- Side wall of a desktop robot arm's turret; it carries the shoulder servo and the fixed pivot of a levelling rod.
- Datum: x ahead of the turning axis, z above the floor's underside.
- Floor: two tabs, 10.5 x 3 mm, at x = ±17.2, z = 0 to 3.
- Two cross members, 3 mm thick, at x = ±26.3: tabs at z = 0 to 5.3 and 11.7 to 17, an M3 screw at z = 8.5.
- Servo: case 22.8 x 12.2 mm, lying level, its middle at (8.3, 28), ears on the outer face; two M3 clamp screws 9.6 mm above and below, to hold here without nuts.
- Rod pivot: M3 screw at (-23.4, 46), threaded here.
- Loads: 0.18 N m from the servo, 1 N from the rod.
- Free room below the floor: 8 mm.
- 2,000 a year, indoors.

Every interface lies in one plane, so this is a single laser cut from 3 mm acrylic.

The slots are 0.2 mm larger than their tabs. The wall reaches 3 mm below the floor, which closes the floor slots underneath with 2.9 mm of sheet. It ends at x = ±30.5, 2.6 mm beyond the cross members' slots.

The servo's window is 23.3 x 12.7 mm, and its edges take the stall torque, about 8 N at each end of the case. Clamp screws and rod pivot get 2.7 mm holes, in which M3 screws form their thread.

The top edge runs from 38 mm at the front and 37 mm at the rear up to a lug of 4 mm radius round the rod's pivot. Straight flanks meet the lug at a tangent, so it has no thin neck. There is also an upright slot, 3.2 x 9.5 mm, behind the servo.

The part in build123d (millimetres):

```python
"""Right wall, drawn flat: x is the brief's x, y is its z, and the outer face is at z = 3."""

import math
from build123d import *

T = 3  # acrylic sheet
PLAY = 0.2  # tab in its slot
CLEAR = 3.2  # an M3 screw passes
PILOT = 2.7  # an M3 screw forms its own thread; wide, as acrylic is brittle
SERVO_L, SERVO_W = 22.8, 12.2
SERVO_OFF = 5.3  # output from the middle of the case
WINDOW_L, WINDOW_W = SERVO_L + 0.5, SERVO_W + 0.5
COLLAR_SCREWS = 19.2
WALL_X, WALL_FOOT, WALL_R = 30.5, -3, 3
RIGHT_WALL_FRONT, RIGHT_WALL_REAR, ROD_LUG_R = 38, 37, 4
MEMBER_X, MEMBER_H, MEMBER_TAB = 26.3, 17, 5.3
FLOOR_TAB_X, FLOOR_TAB = 17.2, 10.5
TIE_SLOT_X, TIE_SLOT = 20, (3.2, 9.5)
AXIS_Z = 28  # height of the servo's output
SHOULDER_X = 13.6
REAR_PIN = (-37, 18)


def polar(r, angle, origin=(0, 0)):
    return (origin[0] + r * math.cos(math.radians(angle)), origin[1] + r * math.sin(math.radians(angle)))


def heading(a, b):
    return math.degrees(math.atan2(b[1] - a[1], b[0] - a[0]))


def touch(point, centre, r, side):
    """Where a line from point touches a circle; side 1 or -1 picks the line."""
    return polar(r, heading(centre, point) + side * math.degrees(math.acos(r / math.dist(point, centre))), centre)


def holes(d, *points):
    with Locations(*points):
        Circle(d / 2, mode=Mode.SUBTRACT)


def slots(length, height, *points):
    """Slots for tabs of that size."""
    with Locations(*points):
        Rectangle(length + PLAY, height + PLAY, mode=Mode.SUBTRACT)


def servo_window(x, y, hole):
    """The window for a servo's case, between its two clamp screws."""
    with Locations((x, y)):
        Rectangle(WINDOW_L, WINDOW_W, mode=Mode.SUBTRACT)
    holes(hole, (x, y - COLLAR_SCREWS / 2), (x, y + COLLAR_SCREWS / 2))


def wall_slots():
    """The slots and screw holes for the floor and the cross members."""
    slots(FLOOR_TAB, T, (-FLOOR_TAB_X, T / 2), (FLOOR_TAB_X, T / 2))
    for x in (-MEMBER_X, MEMBER_X):
        slots(T, MEMBER_TAB, (x, MEMBER_TAB / 2), (x, MEMBER_H - MEMBER_TAB / 2))
        holes(CLEAR, (x, MEMBER_H / 2))


pin = (SHOULDER_X + REAR_PIN[0], AXIS_Z + REAR_PIN[1])
front, rear = (WALL_X, RIGHT_WALL_FRONT), (-WALL_X, RIGHT_WALL_REAR)
with BuildPart() as wall:
    with BuildSketch() as outline:
        Polygon((-WALL_X, WALL_FOOT), (WALL_X, WALL_FOOT), front, touch(front, pin, ROD_LUG_R, 1), touch(rear, pin, ROD_LUG_R, -1), rear, align=None)
        fillet(outline.vertices().filter_by(lambda v: v.Y < 0 or v.X > 0), WALL_R)
        with Locations(pin):
            Circle(ROD_LUG_R)
        holes(PILOT, pin)
        wall_slots()
        servo_window(SHOULDER_X - SERVO_OFF, AXIS_Z, PILOT)
        with Locations((-TIE_SLOT_X, AXIS_Z)):
            Rectangle(*TIE_SLOT, mode=Mode.SUBTRACT)
    extrude(amount=T)

result = wall.part
```
